Here is the front end of a small servomotor; each robot arm has three. Measure from the mounting face, rearward positive.

The arm offers a 110 mm bore, 5 deep, and four M8 threads on a 130 mm circle at the corners. The motor's housing starts at 18 mm. It is 126 mm square with a 95.86 mm bore. Four M5 tie bolts, on a 118 mm circle at 22.5° either side of one centre line, pull it forward and reach 10 mm into your part. Inside the housing the winding starts at 24 mm, and leaves a 63 mm opening round the shaft.

The shaft runs in a 25 x 47 x 12 bearing whose rear face lies at 18. The bearing must be held both ways, and a spring pushes it forward with 240 N. A 25 x 40 x 7 lip seal keeps the arm's gear oil out of the motor, and the joint to the arm must be oil-tight too. Peak torque is 30 Nm. Make 120 a year.

One piece has to line up the arm, the shaft and the housing, so all its round seats share a centre. It is milled from 6061 plate in two set-ups.

In front, a 109.96 mm pilot, 4 long, enters the arm's bore. The bore is 1 mm deeper, and an O-ring in the pilot's end face seals across that gap. Behind, a 95.82 mm spigot centres the housing.

The bearing goes in from the rear, against a floor at 6 mm that takes the spring's push. A circlip behind it stops it the other way. Its groove would lie just outside an 18 mm plate, so a hub of 57 mm diameter stands 7 mm further back. Its last millimetre enters the winding's opening, 3 mm clear all round. The lip seal sits ahead of the bearing, next to the oil.

Four 9 mm holes take the mounting screws. The M5 threads are 12 mm long, in blind holes that oil can't pass.

CAD program (CadQuery, mm):

```python
"""Wrist motor flange."""

import math
import cadquery as cq

PITCH = {3: 0.5, 4: 0.7, 5: 0.8, 6: 1, 8: 1.25, 10: 1.5, 12: 1.75, 16: 2, 20: 2.5, 24: 3}
CLEARANCE = {3: 3.4, 4: 4.5, 5: 5.5, 6: 6.6, 8: 9, 10: 11, 12: 13.5, 16: 17.5, 20: 22, 24: 25}
LEAD_IN = 0.5
PILOT_PLAY = 0.04
PRESS = 0.02
STATOR_SHRINK = 0.0015  # of its diameter: the aluminium housing, put on at 200 C, grips the steel stack up to 150 C
O_RING_GROOVES = {2: (2.5, 1.5), 3: (4, 2.3)}  # cord: width and depth, for a squeeze of a quarter

# Wrist motor
square, pilot, bolt_circle, screw, flange_t = 126, 110, 130, 8, 18
stator_d = 96
front, seal = (25, 47, 12), (25, 40, 7)  # bore, outside diameter and width
tie_r, tie = 59, 5

MOTOR_PILOT_L = 4
MOTOR_SPIGOT_L = 3
TIE_ANGLES = (67.5, 112.5, 247.5, 292.5)
BEARING_HUB_WALL = 5
FRONT_HUB_L = 7
CIRCLIPS, CIRCLIP_PLAY = {62: (2, 65, 5.5), 47: (1.75, 49.5, 4.4)}, 0.1  # DIN 472, bore: thickness, groove and breadth


def polar(r, degrees):
    return r * math.cos(math.radians(degrees)), r * math.sin(math.radians(degrees))


def level(z):
    return cq.Workplane("XY", origin=(0, 0, z))


def seat(z, *steps):
    """Bores (diameter, depth) down from z, each with its lead-in."""
    points, top = [(0, 0)], 0
    for d, depth in steps:
        points += [(d / 2 + LEAD_IN, -top), (d / 2, -top - LEAD_IN), (d / 2, -depth)]
        top = depth
    points.append((0, -top))
    return cq.Workplane("XZ", origin=(0, 0, z)).polyline(points).close().revolve(360, (0, 0, 0), (0, 1, 0))


stator_seat = round(stator_d * (1 - STATOR_SHRINK), 2)
bearing_hub = front[1] + 2 * BEARING_HUB_WALL
bearing_depth = front[2] + FRONT_HUB_L
motor_flange_seats = (
    (front[1] - PRESS, bearing_depth),
    (seal[1], bearing_depth + seal[2] + 1),
    (seal[0] + 3, flange_t + FRONT_HUB_L + MOTOR_PILOT_L + 1),
)

flange = (
    cq.Workplane("XY")
    .rect(square, square)
    .extrude(flange_t)
    .edges("|Z")
    .fillet(screw)
    .union(level(-MOTOR_PILOT_L).circle((pilot - PILOT_PLAY) / 2).extrude(MOTOR_PILOT_L))
    .union(level(flange_t).circle((stator_seat - PILOT_PLAY) / 2).extrude(MOTOR_SPIGOT_L))
    .union(level(flange_t).circle(bearing_hub / 2).extrude(FRONT_HUB_L))
    .cut(seat(flange_t + FRONT_HUB_L, *motor_flange_seats))
)

circlip_t, circlip_d, _ = CIRCLIPS[front[1]]
flange = flange.cut(level(flange_t).circle(circlip_d / 2).extrude(circlip_t + CIRCLIP_PLAY))

# an O-ring's groove; gap: between the two faces
width, depth = O_RING_GROOVES[3]
gap = 1
groove_r = pilot / 2 - 6
flange = flange.cut(
    level(-MOTOR_PILOT_L).circle(groove_r + width / 2).circle(groove_r - width / 2).extrude(depth - gap)
)

pitch = PITCH[tie]
thread = 2 * tie + 2
flange = (
    flange.copyWorkplane(level(flange_t))
    .polarArray(bolt_circle / 2, 45, 360, 4)
    .hole(CLEARANCE[screw], flange_t + 1)
    .copyWorkplane(level(flange_t))
    .pushPoints([polar(tie_r, a) for a in TIE_ANGLES])
    .cboreHole(round(tie - pitch + 0.01, 1), tie, thread, thread + 3 * pitch)
)

result = flange
```
